Middle gear of a two-stage drive in a battery toy.

- Datum: the lower thrust face, heights upward. The upper thrust face is at 6.4 mm.
- Turns on a fixed steel pin, 1.5 mm.
- Input: nylon pinion, 10 teeth, module 0.4, 20 degrees, shift +0.4, 9.6 mm away, from 0.2 to 3.6 mm high. Up to 2.3 mN m, 10,000 rpm, both ways.
- Output: ABS ring gear, 58 internal teeth, same module and angle, shift +0.4, on the pinion's axis, from 3.5 to 6.4 mm high. It carries up to 35 mN m.
- Total reduction: 22.
- Room: 16.7 mm across below the ring gear.
- Light grease; it should run quietly.
- 300,000 a year.

Both meshes share a 9.6 mm centre distance, which fixes the teeth: 48 - 10 = 38 for the wheel and 58 - 48 = 10 for the small gear. The product, 3.8 × 5.8, is 22. Acetal slides well on steel, nylon and ABS, so the gear needs no bush.

The wheel is 2.3 mm wide and lies below the ring gear. Its web is thinned to 1.5 mm to limit sinking. The small gear is 3.2 mm long and overlaps the ring by about 2.4 mm. At stall it takes 35 / 11.6 = 3.0 N; with a form factor of 0.25 that is 3.0 / (2.4 × 0.4 × 0.25) = 12.5 MPa at the root, which acetal bears easily.

The wheel is shifted by -0.4 and the small gear by +0.4, to suit their mates. The bore is 1.58 mm, 0.08 mm over the pin. Hubs 3.2 mm across stand 0.3 mm proud at each end, so only they rub, with 0.3 mm of float. The core pin for the bore stands in the centre, so three pin gates, evenly spaced in one recess of the web, feed the mould evenly, for round teeth. Their scars stay below the wheel's face.

CAD program (CadQuery, mm):

```python
"""Intermediate gear. z = 0 is the wheel's lower face, 0.3 mm above the lower thrust face when the gear rests on it."""

import math
import cadquery as cq

WALL = 1.2
MODULE, PRESSURE_ANGLE, SHIFT, BACKLASH = 0.4, 20, 0.4, 0.05
WHEEL_TEETH = 38
SMALL_TEETH = 10
WHEEL_TIP_R = 7.84
SMALL_TIP_R = 2.53
WHEEL_W = 2.3
WHEEL_WEB = 1.5
SMALL_W = 3.2
GEAR_HUB_D = 3.2
GEAR_HUB_H = 0.3
GEAR_BORE = 1.58


def polar(r, angle):
    return (r * math.cos(math.radians(angle)), r * math.sin(math.radians(angle)))


def gear_outline(teeth, shift, root_r, tip_r, thinning, z):
    """Involute teeth, the first on +y."""
    pitch_r, alpha = MODULE * teeth / 2, math.radians(PRESSURE_ANGLE)
    base_r = pitch_r * math.cos(alpha)
    thickness = MODULE * (math.pi / 2 + 2 * shift * math.tan(alpha)) - thinning

    def half_angle(r):
        roll = math.acos(min(base_r / r, 1))
        return math.degrees(thickness / (2 * pitch_r) + math.tan(alpha) - alpha - math.tan(roll) + roll)

    radii = [root_r + (tip_r - root_r) * k / 4 for k in range(5)]
    outline = cq.Workplane("XY", origin=(0, 0, z))
    for k in range(teeth):
        middle = 90 + 360 * k / teeth
        rising = [polar(r, middle - half_angle(r)) for r in radii]
        falling = [polar(r, middle + half_angle(r)) for r in reversed(radii)]
        outline = (
            outline.spline(rising)
            .threePointArc(polar(tip_r, middle), falling[0])
            .spline(falling)
            .threePointArc(
                polar(root_r, middle + 180 / teeth),
                polar(root_r, middle + 360 / teeth - half_angle(root_r)),
            )
        )
    return outline.close()


def root_r(teeth, shift):
    return MODULE * (teeth / 2 + shift - 1.25)


top, recess = WHEEL_W + SMALL_W, (WHEEL_W - WHEEL_WEB) / 2
wheel_root_r = root_r(WHEEL_TEETH, -SHIFT)

gear = gear_outline(WHEEL_TEETH, -SHIFT, wheel_root_r, WHEEL_TIP_R, BACKLASH, 0).extrude(WHEEL_W)

ring = cq.Workplane("XY").circle(wheel_root_r - WALL).circle(SMALL_TIP_R + 0.2).extrude(recess)
gear = gear.cut(ring).cut(ring.translate((0, 0, WHEEL_W - recess)))

small = gear_outline(
    SMALL_TEETH, SHIFT, root_r(SMALL_TEETH, SHIFT), SMALL_TIP_R, BACKLASH, WHEEL_W
).extrude(SMALL_W)
hub = (
    cq.Workplane("XY", origin=(0, 0, -GEAR_HUB_H))
    .circle(GEAR_HUB_D / 2)
    .extrude(top + 2 * GEAR_HUB_H)
)

result = gear.union(small).union(hub).faces(">Z").workplane(origin=(0, 0, 0)).hole(GEAR_BORE)
```
